- Needed: 100,000 a year, one for each palm-sized six-rotor toy. It covers the electronics and keeps six motors upright and down.
- Heights are from the ground, radii from the centre; arms every 60° from 0°.
- Lower body: joint at z 10.3, outline radius 18.1 at the waists and 45.5 at the arm tips. Each tip has a strap to hook under at radius 45.6, z 7.6 to 9.5.
- Circuit board: top at z 10.9, to be clamped at radius 19.5, at 60, 120, 240 and 300°. There 1.4 mm thread-forming screws come up to z 15.4.
- Motors: 6 mm cans at radius 38, front face z 15.2, edge rounded 0.4, shaft 0.8. They run warm.
- Propeller hubs start at z 17.3.
- An aerial wire inside reaches z 15.8.
- A thumb presses the middle with 50 N; the toy falls 1.5 m onto hard floors.

The hooks must bend and the shell must survive falls at little mass, which suits PP, injection moulded at 0.7 mm. The middle, where the thumb lands, is a panel 0.85 mm thick, domed by 1 mm and about 2 mm above the aerial. Whether it takes 50 N without touching is to be tested.

Over each motor stands a tapered collar. Its 6.1 mm bore centres the can, and a 30° cone over the rounded edge stops it rising. The shaft passes a 1.6 mm hole. Four windows in the collar and slots in the flanks let heat out, and all are formed by a mould that opens straight.

Four bosses, 2.8 mm across at the board, clamp it. Their 1.1 mm pilots are 5.1 mm deep, 0.6 mm beyond the screw's point, and a rib braces each boss where it meets the roof.

At each tip the wall runs down as a tongue with a 0.4 mm barb. Snapping past the strap strains it about 4%.

The part in CadQuery (millimetres):

```python
"""Upper shell."""

import math
import cadquery as cq

ARMS = 6
PITCH = 360 / ARMS
MOTOR_R = 38
SEAM = 10.3  # height of the joint between the shells
UPPER_WALL = 0.7
DRAFT = 1
SHUT_OFF = 4  # lean of faces on which the halves of a mould shut
RIB = 0.7
STATIONS = [  # seam x, y; deck edge x, y, fullness of its flank
    (15.7, 9.1, 12.7, 7.3, 0.7),
    (16.8, 7.9, 13.9, 5.8, 0.7),
    (18.5, 6.9, 16.2, 4.4, 0.75),
    (21.1, 5.6, 19.6, 2.9, 0.8),
    (24.1, 4.4, 23.3, 1.9, 0.75),
    (27.5, 3.7, 27.2, 1.6, 0.75),
    (31.0, 3.9, 31.1, 2.2, 0.8),
    (34.5, 4.6, 34.7, 3.6, 0.9),
    (38.0, 5.0, 38.0, 4.2, 1.0),
    (41.0, 4.6, 40.8, 3.8, 1.0),
    (43.4, 3.3, 42.9, 2.7, 1.0),
    (45.0, 1.6, 44.3, 1.3, 1.0),
    (45.5, 0.0, 44.7, 0.0, 1.0),
]
FLANK_STEPS = 6  # from the seam to the deck
DECK = [(0, 19), (8, 18.8), (14.5, 18.1), (19, 17.1), (23, 15.7), (27, 14.2), (31, 13.3), (36, 12.9)]  # radius, height; level beyond
REACH = 48  # of the deck before the flanks trim it
FLANK_DRAFT = 2
SHOULDER = 14  # angle at which a flank runs into the deck
OVERRUN = 0.1
POD_X = 33  # where an arm becomes its pod
INSET = (0.25, 0.5)  # of a flank's inner edge at the deck, in walls: on the arm, on the pod
MOTOR_D = 6
MOTOR_PLAY = 0.1  # between the can and its collar
PANEL_R = 14.4
PANEL_EDGE = 18.5
PANEL_TOP = 19.5
PANEL_WALL = 0.85  # in the middle, where a thumb presses
COLLAR_TOP = 16.7
COLLAR_D = 6.6  # at the top
COLLAR_TAPER = 10.5
COLLAR_BORE = MOTOR_D + MOTOR_PLAY  # takes the 6 mm motor can
COLLAR_SEAT = (14.9, 30)  # a cone holds the can down by its rounded shoulder: height where it starts, angle
COLLAR_HOLE = 1.6
NOTCHES = 4
NOTCH_R = 2.95  # at the top
NOTCH_W = 1.6  # of its floor, in which the window lies
NOTCH_FLARE = 52
COLLAR_BLEND = (0.5, 0.4)  # beside the notches, round the top
VENTS = 3
VENT_AT = (18.3, 3.9, 15.1)  # the innermost slot of a group: x, y of its upper end, height of its lower
VENT_STEP = 1.7
VENT_ROW = -17  # direction of the row
VENT_FALL = 0.45  # from one slot to the next
VENT_W = 0.9
SPINE = (16.5, 22, 14.8)  # rib through each screw boss: from, to, lower edge
TIP_X = STATIONS[-1][0]
TAB_W = 3  # in the notch over the strap
TONGUE_W = 2.1  # behind the strap, which stays short so that it fills
STRAP_Z = 7.6
STRAP_TOP = 9.5
CATCH_LIFT = 0.1  # under the tab, over and under the barb
BARB = 0.4  # a fingernail presses it back through the slot under the strap
BARB_LAND = 0.1
TAB_Z = STRAP_TOP + CATCH_LIFT
BARB_Z = STRAP_Z - CATCH_LIFT
TONGUE_END = BARB_Z - 0.65
SCREW_ARMS = (1, 2, 4, 5)
SCREW_R = 19.5
PILOT_D = 1.1
PILOT_DEPTH = 5.1
UPPER_BOSS = 2.8
BOARD_T = 0.6
BOARD_TOP = SEAM + BOARD_T


def lean(height, angle=DRAFT):
    return height * math.tan(math.radians(angle))


def polar(r, angle):
    return r * math.cos(math.radians(angle)), r * math.sin(math.radians(angle))


def on_arms(part, x=0, arms=range(ARMS)):
    """A copy of its own on each arm."""
    shape = part.val().translate(cq.Vector(x, 0, 0))
    return cq.Workplane().newObject([shape.rotate(cq.Vector(0, 0, 0), cq.Vector(0, 0, 1), k * PITCH) for k in arms])


def block(low, high):
    """A block with leaning sides between two rectangles, each given by length, width and height."""
    return (
        cq.Workplane("XY", origin=(0, 0, low[2]))
        .rect(low[0], low[1])
        .workplane(offset=high[2] - low[2])
        .rect(high[0], high[1])
        .loft(ruled=True)
    )


def crown_line(wall):
    """The curve that is turned about z for the deck, or the one a wall inside it."""
    level = [cq.Vector(1, 0, 0), cq.Vector(1, 0, 0)]
    curve = cq.Edge.makeSpline([cq.Vector(r, 0, z) for r, z in DECK], level)
    if not wall:
        return curve
    inner = [curve.positionAt(k / 24) + curve.tangentAt(k / 24).cross(cq.Vector(0, -wall, 0)) for k in range(25)]
    return cq.Edge.makeSpline(inner, level)


def height(crown, point):
    r, rim = math.hypot(point.x, point.y), crown.endPoint()
    if r >= rim.x:
        return rim.z
    low, high = 0.0, 1.0
    for _ in range(36):
        middle = (low + high) / 2
        if crown.positionAt(middle).x < r:
            low = middle
        else:
            high = middle
    return crown.positionAt(low).z


def arm_line(half):
    """The line round one arm, from its points between a waist and the tip."""
    half = [cq.Vector(*polar(math.hypot(half[0].x, half[0].y), PITCH / 2), half[0].z), *half[1:]]
    points = [cq.Vector(p.x, -p.y, p.z) for p in half] + half[-2::-1]
    ways = [cq.Vector(*polar((half[1] - half[0]).Length, 90 + turn * PITCH / 2), 0) for turn in (-1, 1)]
    return cq.Edge.makeSpline(points, ways, parameters=[float(k) for k in range(len(points))], scale=False)


def star(half):
    """The closed line round all six arms."""
    arm = arm_line(half)
    return cq.Wire.assembleEdges([arm.rotate(cq.Vector(0, 0, 0), cq.Vector(0, 0, 1), k * PITCH) for k in range(ARMS)])


def bezier(a, b, c, d, t):
    return a * (1 - t) ** 3 + b * (3 * t * (1 - t) ** 2) + c * (3 * t * t * (1 - t)) + d * t**3


def hull(wall=0.0):
    """The solid above the seam: lofted flanks, trimmed by the deck. With a wall: the room in it."""
    crown = crown_line(wall)
    seam = arm_line([cq.Vector(s[0], s[1], SEAM) for s in STATIONS])
    flanks = []
    for k, (seam_x, seam_y, x, y, full) in enumerate(STATIONS):
        way = seam.tangentAt(2 * len(STATIONS) - 2 - k, mode="parameter")
        inward = cq.Vector(-way.y, way.x, 0) * wall
        foot = cq.Vector(seam_x, seam_y, SEAM) + inward
        end = cq.Vector(x, y, 0) + inward * INSET[x > POD_X]
        end = cq.Vector(end.x, end.y, height(crown, end) + OVERRUN)
        run = cq.Vector(end.x - foot.x, end.y - foot.y, 0)
        corner = foot + run.normalized() * lean(end.z - SEAM, FLANK_DRAFT)
        corner = cq.Vector(corner.x, corner.y, min(height(crown, corner), end.z) - lean(run.Length, SHOULDER))
        flanks.append((foot, foot + (corner - foot) * full, end + (corner - end) * full, end))
    lines = [star([bezier(*flank, k / FLANK_STEPS) for flank in flanks]) for k in range(FLANK_STEPS + 1)]
    lid = star([cq.Vector(flank[-1].x, flank[-1].y, SEAM + 15) for flank in flanks])
    faces = [
        cq.Face.makeFromWires(lines[0]),
        *cq.Solid.makeLoft(lines).Faces(),
        *cq.Solid.makeLoft([lines[-1], lid], True).Faces(),
        cq.Face.makeFromWires(lid),
    ]
    body = cq.Solid.makeSolid(cq.Shell.makeShell(faces)).fix()

    middle, rim, back = crown.startPoint(), crown.endPoint(), SEAM - 2
    closing = cq.Wire.makePolygon([rim, cq.Vector(REACH, 0, rim.z), cq.Vector(REACH, 0, back), cq.Vector(0, 0, back), middle])
    section = cq.Wire.assembleEdges([crown, *closing.Edges()])
    turned = cq.Solid.revolve(section, [], 360, cq.Vector(0, 0, 0), cq.Vector(0, 0, 1))
    return cq.Workplane(obj=body).intersect(cq.Workplane(obj=turned).rotate((0, 0, 0), (0, 0, 1), PITCH / 2))


def catch_wedge():
    """Takes in a catch: the tab from the seam down to its shoulder, and the tongue down to its end. Their sides lean in."""
    tab, tongue_part = [
        block((width + 2 - 2 * lean(SEAM - end, SHUT_OFF), width - 2 * lean(SEAM - end, SHUT_OFF), end), (width + 2, width, SEAM))
        for width, end in ((TAB_W, TAB_Z), (TONGUE_W, TONGUE_END))
    ]
    return tab.union(tongue_part).translate((TIP_X, 0, 0))


def tip_loft(body, *levels):
    """The round end of an arm as it lies at the seam, outside or inside its wall, lofted through levels of (shift along the arm, height)."""
    tip = cq.Workplane("XY").box(7, 12, 2).translate((TIP_X, 0, SEAM))
    end = body.intersect(tip).faces("<Z").wires().val()
    return cq.Workplane(obj=cq.Solid.makeLoft([end.translate(cq.Vector(shift, 0, z - SEAM)) for shift, z in levels], True))


def panel(wall=0.0, middle=0.0):
    """The raised round panel, or the hollow under it."""
    r, edge, top = PANEL_R - wall / 2, PANEL_EDGE - wall, PANEL_TOP - middle
    half = math.atan2(top - edge, r - 0.1)  # half the angle of the arc, which is level in the middle
    arc_r = (r - 0.1) / math.sin(2 * half)
    return (
        cq.Workplane("XZ")
        .moveTo(0, top)
        .threePointArc((arc_r * math.sin(half), top - arc_r * (1 - math.cos(half))), (r - 0.1, edge))
        .lineTo(r + 0.4, edge - 1)
        .lineTo(0, edge - 1)
        .close()
        .revolve(360, (0, 0, 0), (0, 1, 0))
        .edges(cq.selectors.RadiusNthSelector(0))
        .fillet(0.6)
        .rotate((0, 0, 0), (0, 0, 1), PITCH / 4)
    )


def notch_floor(z):
    return NOTCH_R + lean(COLLAR_TOP - z, SHUT_OFF)


def collar_outline(z):
    """A circle with four shallow notches, on whose floors the windows lie."""
    r, half = COLLAR_D / 2 + lean(COLLAR_TOP - z, COLLAR_TAPER), NOTCH_W / 2 + lean(COLLAR_TOP - z)
    floor = cq.Vector(notch_floor(z), half, 0)
    flare = cq.Vector(*polar(1, NOTCH_FLARE), 0)
    along = floor.dot(flare)
    corner = floor + flare * (math.sqrt(along**2 + r**2 - floor.Length**2) - along)  # where the flare meets the circle
    inner, outer = [math.degrees(math.atan2(p.y, p.x)) for p in (floor, corner)]
    step = 360 / NOTCHES
    line = cq.Workplane("XY").moveTo(*polar(r, 45 - step + outer))
    for k in range(NOTCHES):
        turn = 45 + k * step
        line = (
            line.threePointArc(polar(r, turn - step / 2), polar(r, turn - outer))
            .lineTo(*polar(floor.Length, turn - inner))
            .lineTo(*polar(floor.Length, turn + inner))
            .lineTo(*polar(r, turn + outer))
        )
    outline = cq.Face.makeFromWires(line.close().val())
    corners = [v for v in outline.Vertices() if math.hypot(v.X, v.Y) > r - 0.01]
    return outline.fillet2D(COLLAR_BLEND[0], corners).outerWire()


def collar():
    """Tapered turret over a motor, rounded at the top."""
    base, blend = DECK[-1][1] - UPPER_WALL / 2, COLLAR_BLEND[1]
    shoulder = collar_outline(COLLAR_TOP - blend)
    turns = [math.radians(angle) for angle in (0, 30, 55, 80)]
    rounds = [
        shoulder.scale(1 - blend * (1 - math.cos(t)) / NOTCH_R).translate(
            cq.Vector(0, 0, COLLAR_TOP - blend + blend * math.sin(t) / math.sin(turns[-1]))
        )
        for t in turns
    ]
    turret = cq.Solid.makeLoft([collar_outline(base).translate(cq.Vector(0, 0, base)), rounds[0]], True)
    return cq.Workplane(obj=turret).union(cq.Workplane(obj=cq.Solid.makeLoft(rounds)))


def motor_seat():
    """The hollow in a collar: a lead-in, the bore, the cone over the can's shoulder, and four keys that open the windows."""
    r, ceiling, mouth = COLLAR_BORE / 2, COLLAR_TOP - UPPER_WALL, DECK[-1][1] - UPPER_WALL
    start, angle = COLLAR_SEAT
    head, foot = ceiling - 0.1, mouth - 0.2
    seat = (
        cq.Workplane("XZ")
        .polyline([
            (0, foot), (r + 0.45, foot), (r + lean(start - mouth - 0.2), mouth + 0.2), (r, start), (r - lean(ceiling - start, angle), ceiling),
            (COLLAR_HOLE / 2, ceiling), (COLLAR_HOLE / 2, COLLAR_TOP), (0, COLLAR_TOP),
        ])
        .close()
        .revolve(360, (0, 0, 0), (0, 1, 0))
    )
    key = block(*[(2 * notch_floor(z), NOTCH_W + 2 * lean(COLLAR_TOP - z), z) for z in (foot, head)])
    for turn in (45, -45):
        seat = seat.union(key.rotate((0, 0, 0), (0, 0, 1), turn))
    return seat


def vents():
    """Three round-ended slots in the flank on each side of a ridge."""
    widening = 2 * lean(3.5, 2 * DRAFT)
    slot = (
        block((VENT_W, 3, 0), (VENT_W + widening, 3 + widening, 3.5))
        .edges("not >Z")
        .fillet(VENT_W * 0.45)
        .translate((0, 1.5, 0))
    )
    slots = slot
    for k in range(1, VENTS):
        slots = slots.union(slot.translate((k * VENT_STEP, 0, -k * VENT_FALL)))
    return slots.rotate((0, 0, 0), (0, 0, 1), VENT_ROW).translate(VENT_AT).mirror("XZ", union=True)


def upper_skin(outside):
    """The outside, less all that the cavity of the mould forms."""
    return outside.union(panel()).cut(on_arms(vents())).union(on_arms(collar(), MOTOR_R))


def upper_room(inside):
    """All that the core of the mould fills."""
    length, draft = SPINE[1] - SPINE[0], lean(PANEL_TOP - SPINE[2])
    spine = block((length - draft, RIB, SPINE[2]), (length, RIB + draft, PANEL_TOP))  # spine ribs
    tall = PANEL_TOP - BOARD_TOP
    boss = cq.Workplane(  # screw bosses, which press on the board
        obj=cq.Solid.makeCone(UPPER_BOSS / 2, UPPER_BOSS / 2 + lean(tall), tall, cq.Vector(0, 0, BOARD_TOP), cq.Vector(0, 0, 1))
    )
    pilot = (
        cq.Workplane("XZ", origin=(0, 0, BOARD_TOP))
        .polyline([(0, 0), (PILOT_D / 2 + 0.3, 0), (PILOT_D / 2, 0.3), (PILOT_D / 2, PILOT_DEPTH), (0, PILOT_DEPTH)])
        .close()
        .revolve(360, (0, 0, 0), (0, 1, 0))
    )
    return (
        inside.union(panel(UPPER_WALL, PANEL_WALL))
        .cut(on_arms(spine, (SPINE[0] + SPINE[1]) / 2, SCREW_ARMS))
        .cut(on_arms(boss, SCREW_R, SCREW_ARMS))
        .union(on_arms(pilot, SCREW_R, SCREW_ARMS))
        .union(on_arms(motor_seat(), MOTOR_R))
    )


def tongue_face(z):
    """How far the tongue leans out below the seam."""
    return lean(SEAM - z, DRAFT / 2)


def tongue(outside, inside):
    """The wall of the tip runs on below the seam; its barb has a ramp below and a square face above."""
    blade = tip_loft(outside, (0, SEAM), (tongue_face(BARB_Z), BARB_Z))
    barb = tip_loft(outside, (BARB, BARB_Z), (BARB, BARB_Z - BARB_LAND), (-0.1, TONGUE_END))
    back = tip_loft(inside, (0, SEAM), (tongue_face(TONGUE_END), TONGUE_END))
    return blade.union(barb).intersect(catch_wedge()).cut(back)


def make_upper_shell():
    outside, inside = hull(), hull(UPPER_WALL)
    skin, room, hook = upper_skin(outside), upper_room(inside), tongue(outside, inside)
    return skin.cut(room).union(on_arms(hook))


result = make_upper_shell()
```
